A belt runs along the left side of a welding robot's forearm and has to be shut in. x runs forward and z up, with the wrist's axis at (795, 0). Heights stand out from the forearm's machined side.
- The side's outline is arcs joined by tangents: centre (795, 0) radius 61; (440, -280) 396; (343, 64) 46; (329, 20) 32; (364, 20) 32; and a hollow at (476, -97) 108.
- M4 threads: (374, -5), (495, 15), (632, -18), (743, -44.5), (850.5, 0), (780, 59), (670, 77.5), (554, 96.5), (425, 110), (313, 91), (302.5, 36).
- Inside: a 45 mm pulley at (464, 64), its screw head reaching height 27; a smaller one at the wrist's axis, to 25.
- Keep it slim beside the work: at most 40 high.
- Dust, splashes and spatter. 300 a year.

The cover is about 560 mm long, curved all round, and stands in spatter, so it is sand-cast in A356.

The motor pulley's screw sets the height. Its head reaches 27 mm; a gap of about 2 mm and a 5 mm wall bring the outside to 34 mm. From the rim the sides round over by about 26 mm into the flat top, so the forearm slides past clamps without a corner to catch.

The rim follows the forearm's outline and is faced flat, with a land about 11 mm wide for liquid gasket. Eleven screws hold it. Each head bears 10 mm above the joint, in a pocket milled open to the side, so the screws pass through the land and stay outside the belt's room.

Milling leaves sharp lips on these pockets where a hand grips the cover, so their edges are broken by 0.3 mm.

The part in CadQuery (millimetres):

```python
"""Left cover. The forearm's machined side is y = 80, and the cover stands out from it toward +y."""

import math
import cadquery as cq

FOREARM_LENGTH = 795
J5_AT = (FOREARM_LENGTH, 0)
BREAK = 0.3  # cut edges that a hand meets are broken by so much
CLEAR = {3: 3.4, 4: 4.5, 5: 5.5, 6: 6.6, 8: 9, 10: 11, 12: 13.5, 14: 15.5, 16: 17.5}

RIM, COVER_WALL, COVER_STOCK, COVER_SEAT, NOTCH = 11, 5, 2, 10, 8.4  # the screws' pockets are milled open to the side

TINE_OUT = 80
COVER_TOP = 114
COVER_REACH = 28
FORE_SIDE = [(*J5_AT, 61), (440, -280, 396), (343, 64, 46), (329, 20, 32), (364, 20, 32), (476, -97, -108)]
FORE_SCREWS = [(374, -5), (495, 15), (632, -18), (743, -44.5), (850.5, 0), (780, 59), (670, 77.5), (554, 96.5), (425, 110), (313, 91), (302.5, 36)]


def across(level):
    return cq.Workplane("XZ", origin=(0, level, 0))


def tangents(circles):
    """The outward normal of the line from each circle (u, v, r) to the next, anticlockwise; r < 0 is a hollow."""
    normals = []
    for (u, v, r), (u2, v2, r2) in zip(circles, circles[1:] + circles[:1]):
        a = math.atan2(v2 - v, u2 - u) - math.acos((r - r2) / math.hypot(u2 - u, v2 - v))
        normals.append(cq.Vector(math.cos(a), math.sin(a)))
    return normals


def outline(circles, level, inset=0.0):
    """Arcs and tangent lines round these circles, drawn `inset` further in."""
    normals, arcs = tangents(circles), []
    for (u, v, r), a, b in zip(circles, normals[-1:] + normals, normals):
        middle = cq.Vector(b.y - a.y, a.x - b.x).normalized() * math.copysign(1, r)
        arcs.append([(u + n.x * (r - inset), v + n.y * (r - inset)) for n in (a, middle, b)])
    wire = across(level).moveTo(*arcs[0][0]).threePointArc(*arcs[0][1:])
    for start, middle, end in arcs[1:]:
        wire = wire.lineTo(*start).threePointArc(middle, end)
    return wire.close()


def dome(rim, top, reach, inset=0.0):
    """Rows that round a cover from its rim over to its top, `reach` further in."""
    return [(rim + (top - rim) * math.sin(t), inset + reach * (1 - math.cos(t)) + abs(top - rim) * math.sin(t) * 0.04)
            for t in (math.radians(a) for a in (0, 14, 28, 42, 56, 70, 84))]


def stack(circles, rows):
    """A smooth solid through one outline at several (level, inset)."""
    wires = [outline(circles, level, inset).val() for level, inset in rows]
    return cq.Workplane(obj=cq.Solid.makeLoft(wires, False))


def outward(circles, screw):
    """The direction from a screw to the nearest point of the outline."""
    at = cq.Vector(screw[0], 0, screw[1])
    vertex = cq.Vertex.makeVertex(*at.toTuple())
    edge = min(outline(circles, 0).edges().vals(), key=lambda e: e.distance(vertex))
    if edge.geomType() == "CIRCLE":
        centre = edge.arcCenter()
        nearest = centre + (at - centre).normalized() * edge.radius()
    else:
        start, along = edge.startPoint(), edge.tangentAt(0)
        nearest = start + along * (at - start).dot(along)
    out = (nearest - at).normalized()
    return out.x, out.z


def notch(screw):
    """A pocket over a screw, open to the cover's side."""
    u, v = outward(FORE_SIDE, screw)
    return (
        across(TINE_OUT + COVER_SEAT)
        .center(screw[0] + 5 * u, screw[1] + 5 * v)
        .slot2D(10 + NOTCH, NOTCH, math.degrees(math.atan2(v, u)))
        .extrude(-(COVER_TOP - TINE_OUT - COVER_SEAT))
    )


# Outside and room of the domed cover, with stock on its rim
outside = stack(FORE_SIDE, dome(TINE_OUT - COVER_STOCK, COVER_TOP, COVER_REACH))
room = stack(FORE_SIDE, dome(TINE_OUT - COVER_STOCK - 1, COVER_TOP - COVER_WALL, COVER_REACH - RIM + COVER_WALL / 2, RIM))
cover = outside.cut(room)

# The faced rim
cover = cover.cut(across(TINE_OUT).center(576, 27).rect(600, 220).extrude(COVER_STOCK + 1))

for screw in FORE_SCREWS:
    pocket = notch(screw)
    tool = pocket.val()
    cover = cover.cut(pocket)
    # the notch's lips are deburred
    cover = cover.edges().filter(
        lambda e: e.geomType() not in ("LINE", "CIRCLE")
        and tool.distance(cq.Vertex.makeVertex(*e.positionAt(0.5).toTuple())) < 1e-3
    ).chamfer(BREAK)

# A hole for each M4 screw
cover = cover.cut(across(TINE_OUT).pushPoints(FORE_SCREWS).circle(CLEAR[4] / 2).extrude(-COVER_SEAT))

result = cover
```
